We need a compound gear for the slow end of a servo, 80,000 a year. It idles on a fixed, hardened 2 mm pin. Heights count from the gear below it on that pin; a fixed roof lies at 9.0 mm.

Both mating gears turn about one axis, 12 mm from the pin:

- The driver has 16 teeth, module 0.4, shift +0.3, from -0.3 to 3.3 mm. This stage reduces 16:44.
- The driven wheel has 38 teeth, module 0.5, shift -0.3, from 3.4 to 8.4 mm. This stage reduces 10:38.

Another wheel turns just under the first mesh, with its top at -0.3 mm. The driven wheel takes up to 0.72 N m in either direction, and shock when a child forces the joint. Top speed is about 154 rpm, in grease.

At 0.72 N m the driven wheel's teeth see 0.72 / 0.0095 = 76 N. On ten teeth of module 0.5 that is roughly 120 MPa at the root, before shocks. Plastic would tire, so the gear is 42CrMo4, hardened.

Cutting the small pinion close against a larger wheel is awkward, since the tool needs room to run out. Metal injection moulding makes both in one piece, and 80,000 a year pays for the mould.

The 44-tooth wheel is 2.8 mm wide and stays below the driven wheel. The pinion is 5.8 mm long and spans that wheel's full 5 mm. Its profile is shifted to thicken the roots, which leaves nearly 1 mm of steel round the 2.1 mm bore.

A ring-shaped recess 1.4 mm deep in the wheel's underside saves weight and evens the section, so that it shrinks evenly in sintering.

CAD program (FreeCAD, mm):

```python
"""Third gear. The top of the gear below it, from which the brief counts heights, lies at z = 8.6."""

import math
import FreeCAD as App
import Part
from FreeCAD import Vector

STAGES = (0.3, 10, 59), (0.4, 10, 50), (0.4, 16, 44), (0.5, 10, 38)  # module, pinion, wheel
SHIFT, ADDENDUM, BACKLASH, ROOT_ROUND = 0.3, 0.9, 0.1, 0.35  # in modules
GEAR_LEVELS = (4.3, 6, 8.6), (6.3, 8.3, 11.9), (8.7, 11.5, 17.3), (12, 17, 18.4)  # wheel from, wheel to, pinion or shoulder to
GEAR_PIN = 2
RUNNING = 0.1


def prism(outline, start, end):
    """The outline, drawn out from one height to another."""
    return outline.translated(Vector(0, 0, start)).extrude(Vector(0, 0, end - start))


def teeth(stage, wheel, angle):
    """The outline of a stage's wheel or pinion, 20 degrees, with a tooth at that angle.
    Each flank is an arc through three points of the involute, and the roots are fully round."""
    module, count, shift = STAGES[stage][0], STAGES[stage][1 + wheel], -SHIFT if wheel else SHIFT
    pitch, pressure = module * count / 2, math.radians(20)
    base, tip, root = pitch * math.cos(pressure), pitch + module * (ADDENDUM + shift), pitch - module * (1.25 - shift)

    def involute(a):
        return math.tan(a) - a

    def half(r):
        return (math.pi / 2 + 2 * shift * math.tan(pressure) - BACKLASH) / count + involute(pressure) - involute(math.acos(min(base / r, 1)))

    def at(k, r, s):
        a = math.radians(angle + 360 * k / count) + s * half(r)
        return Vector(r * math.cos(a), r * math.sin(a), 0)

    foot, edges = root + ROOT_ROUND * module, []
    start = base if base > foot + 0.1 * module else foot
    middle = (start + tip) / 2
    for k in range(count):
        if foot < start:
            edges.append(Part.LineSegment(at(k, foot, -1), at(k, start, -1)).toShape())
        edges.append(Part.Arc(at(k, start, -1), at(k, middle, -1), at(k, tip, -1)).toShape())
        edges.append(Part.LineSegment(at(k, tip, -1), at(k, tip, 1)).toShape())
        edges.append(Part.Arc(at(k, tip, 1), at(k, middle, 1), at(k, start, 1)).toShape())
        if foot < start:
            edges.append(Part.LineSegment(at(k, start, 1), at(k, foot, 1)).toShape())
        edges.append(Part.Arc(at(k, foot, 1), at(k + 0.5, root, 0), at(k + 1, foot, -1)).toShape())
    return Part.Face(Part.Wire(edges))


def compound_gear(stage, wheel_angle, pinion_angle, shaft):
    """A stage's wheel with the next stage's pinion on it, drawn at its height in the servo."""
    low, middle, high = GEAR_LEVELS[stage]
    wheel = prism(teeth(stage, True, wheel_angle), low, middle)
    pinion = prism(teeth(stage + 1, False, pinion_angle), middle, high)
    bore = Part.makeCylinder((shaft + RUNNING) / 2, high - low, Vector(0, 0, low))
    return wheel.fuse(pinion).cut(bore)


low = GEAR_LEVELS[2][0]
part = compound_gear(2, 90 + 180 / STAGES[2][2], 0, GEAR_PIN)
recess = Part.makeCone(7, 6.8, 1.4, Vector(0, 0, low))
hub = Part.makeCone(2.8, 3, 1.4, Vector(0, 0, low))

result = part.cut(recess.cut(hub))
Part.show(result)
```
